Guide rollers on a gantry robot have to be pressed onto their rails without play, and this pin both carries a roller and sets it. The roller's inner ring has a 12 mm bore and is 24 mm long. It sits in a fork with two bores in line: 10 mm on the inner side, at least 18 mm deep, and 15 mm in the outer cheek, which ends 24 mm from the ring's middle.

Turning the pin with a spanner must move the roller at least 0.6 mm either way. It goes in from outside, and the plate behind the fork has an M6 thread on the same axis. In a crash the roller loads it with 17 kN. That makes 600 a year.

Both ends of the pin turn in the fork's bores, and the middle, which carries the roller, is turned 0.75 mm off their axis. Half a turn moves the roller by 1.5 mm in all. The steps grow from 10 to 12 to 15 mm, so even with the offset the pin slides in from one side.

An M6 screw runs through the whole pin into the plate. It draws the 15 mm shoulder onto the roller's inner ring and clamps the ring against the fork. For that the middle is 23.5 mm long and ends 0.5 mm short of the inner cheek, which makes the thin end 12.5 mm long. With a middle of 24 mm, the same as the ring, a ring even slightly shorter would stay loose, because the middle would land on the inner cheek first. A hexagon, 12 mm across flats, stands outside the cheek for the spanner.

The 6.6 mm hole makes the thin end the weak section, with 44 mm² left. Half of 17 kN gives 194 MPa of shear there. Mild steel yields in shear at about 135 MPa, so the pin is tempered 42CrMo4. All diameters are 0.03 mm under size, so that it still turns by hand.

CAD program (FreeCAD, mm):

```python
"""Eccentric pin."""

import math

import FreeCAD as App
import Part
from FreeCAD import Vector

CLEAR = {4: 4.5, 5: 5.5, 6: 6.6, 8: 9, 10: 11, 12: 13.5, 16: 18, 20: 22}
LEAD_IN = 0.5
SLIP = 0.03  # off the shaft of a slip or running fit
RING_W = 24
RING_BORE = 12
CHEEK = 12
PIN_D, PIN_END_D, PIN_END_L, THROW, PIN_HEX, PIN_HEX_L = 15, 10, 12, 0.75, 12, 6
PIN_GAP = 0.5  # from the middle to the inner cheek, so that the shoulder clamps the ring


def disc(d, z0, z1, x=0):
    """A round step from z0 to z1, with its axis at x."""
    return Part.makeCylinder(d / 2, z1 - z0, Vector(x, 0, z0))


def rims(shape, d, *heights):
    """The round edges of diameter d at those heights."""
    return [
        e
        for e in shape.Edges
        if isinstance(e.Curve, Part.Circle)
        and abs(e.Curve.Radius - d / 2) < 1e-3
        and any(abs(e.Curve.Center.z - z) < 1e-3 for z in heights)
    ]


def make_eccentric_pin():
    half = RING_W / 2
    end = disc(PIN_END_D - SLIP, -half - PIN_END_L, -half + PIN_GAP)
    end = end.makeChamfer(LEAD_IN, rims(end, PIN_END_D - SLIP, -half - PIN_END_L))
    seat = disc(RING_BORE - SLIP, -half + PIN_GAP, half, THROW)
    shank = disc(PIN_D - SLIP, half, half + CHEEK)

    corner = PIN_HEX / 2 / math.cos(math.pi / 6)
    points = [
        Vector(corner * math.cos(i * math.pi / 3), corner * math.sin(i * math.pi / 3), half + CHEEK)
        for i in range(6)
    ]
    hexagon = Part.Face(Part.makePolygon(points + points[:1]))
    head = hexagon.extrude(Vector(0, 0, PIN_HEX_L))

    pin = end.multiFuse([seat, shank, head]).removeSplitter()
    # for the screw that draws its shoulder onto the roller's inner ring
    hole = disc(CLEAR[6], -half - PIN_END_L - 1, half + CHEEK + PIN_HEX_L + 1)
    return pin.cut(hole)


result = make_eccentric_pin()
Part.show(result)
```
